Wires pass through the middle of a robot joint, where a motor shaft spins at up to 3,600 rpm. This part shields them, turns with the joint's slow output at up to 30 rpm, and carries the ring that reads the output's angle. From its front end, it is held in an output hub's Ø20 bore at 0–8.3 mm, against a shoulder with a Ø19 hole. From 31.5 mm back it runs inside rotating parts with a Ø22 bore. A lip seal for a Ø20 shaft sits at 96.5–100.5 mm, and a 20×27×4 bearing, free to slide along it, at 101–105. The encoder ring, with a Ø20 bore and a set screw, fits at 106.5–110.5 and stops on the rear end. An eight-pole plug of 15.7 × 7.4 mm with a 3 mm high latch must pass through. Grease and oil are present. We need 180 a year.

The plug sets the inside: 15.7 × 7.4 mm has a diagonal of 17.4 mm, so the bore is Ø18. Seal and bearing set the outside at Ø20. That leaves a 1 mm wall, and 1 mm of air to the spinning bore.

Such a thin tube, 110.5 mm long and held at one end, calls for steel. It is turned from 42CrMo4 and ground outside, because the seal's lip rubs on it at π × 0.020 × 60 = 3.8 m/s. Grinding alone is not enough: the lip needs at least 45 HRC under it, and 42CrMo4 as usually supplied, quenched and tempered, has about 30, so the lip would wear a groove and let grease past. So the tube is nitrided 0.2 mm deep before a last light grind; that gives over 50 HRC and hardly warps so thin a wall. The running length is 0.01 mm under Ø20, so the bearing slides and passes no thrust to the encoder ring.

The front 8.5 mm is 0.03 mm over Ø20 and is pressed into the hub. It has only the ring and some bearing and seal drag to turn, so it needs no key. A small taper at the rear end, 0.4 mm deep over 0.8 mm, leads the tube through the bearing. For the seal it is too short: it starts at Ø19.2, and a lip for Ø20 needs a start at about Ø18, which the thin wall can't give. So a smooth plastic nose, tapering from Ø19.2 to Ø17, is plugged into the rear end while the tube goes through the seal, and is then pulled out. The nose is a fitter's tool, used again for every joint, and no part of the tube. The set screw must be tightened gently on the thin wall.

CAD program (CadQuery, mm):

```python
"""Large cable tube. z runs along the joint's axis toward the front: the front end, the brief's 0, is at z = 57.5, and the rear end at z = -53."""

import cadquery as cq

SNUG = 0.01  # off the ground diameters that centre the cam in the gear, and the cable tube in its bearing
PRESS = 0.03  # on the cable tube's seat

main_top, main_width, flange_pilot = 63, 13, 4
cup_width = 31
can_lip = 3
stator_width, coil = 20, 4
front_bearing_width, rear_bearing_width = 7, 5
tube_bore, tube_outside = 18, 20
brake_width = 14

LIP = 1.5  # from hub_top back to the hub's shoulder, where the cable tube stops; also the rear plate's spigot
SPRING_LIP = 1.2
SPRING_ROOM = 1.3
ENCODER_RING = 4
ENCODER_GAP = 0.7
RING_GAP = 0.8

# the stack, from the output bearing back to the cable tube's rear end
main_seat = main_top - main_width
hub_top = main_top - flange_pilot
boss_top = main_seat - 1
cup_rim = boss_top - cup_width
spline_seat = cup_rim - 1
front_bearing_seat = spline_seat - can_lip - front_bearing_width
stack_top = front_bearing_seat - 0.5 - coil
stack_back = stack_top - stator_width
can_back = stack_back - coil - 2
rear_bearing_seat = can_back + LIP - rear_bearing_width
spring_seat = rear_bearing_seat - SPRING_ROOM
plate_back = spring_seat - SPRING_LIP
brake_back = plate_back - brake_width
motor_track = brake_back - ENCODER_GAP - ENCODER_RING
tube_back = motor_track - RING_GAP - ENCODER_RING

# nitrided 0.2 mm deep, then ground to these diameters: the seal's lip needs at least 45 HRC under it
journal, seat, top = (tube_outside - SNUG) / 2, (tube_outside + PRESS) / 2, hub_top - LIP
bore = tube_bore / 2
edge = 0.3
rear_edge = 0.4 * (journal - 0.4 - bore)  # the rear end face is too narrow for the full edge

result = (
    cq.Workplane("XZ")
    .polyline([
        (bore, tube_back + rear_edge),
        (bore + rear_edge, tube_back),
        (journal - 0.4, tube_back),
        (journal, tube_back + 0.8),
        (journal, boss_top - 0.5),
        (seat, boss_top),
        (seat, top - edge),
        (seat - edge, top),
        (bore + edge, top),
        (bore, top - edge),
    ])
    .close()
    .revolve(360, (0, 0), (0, 1))
)
```
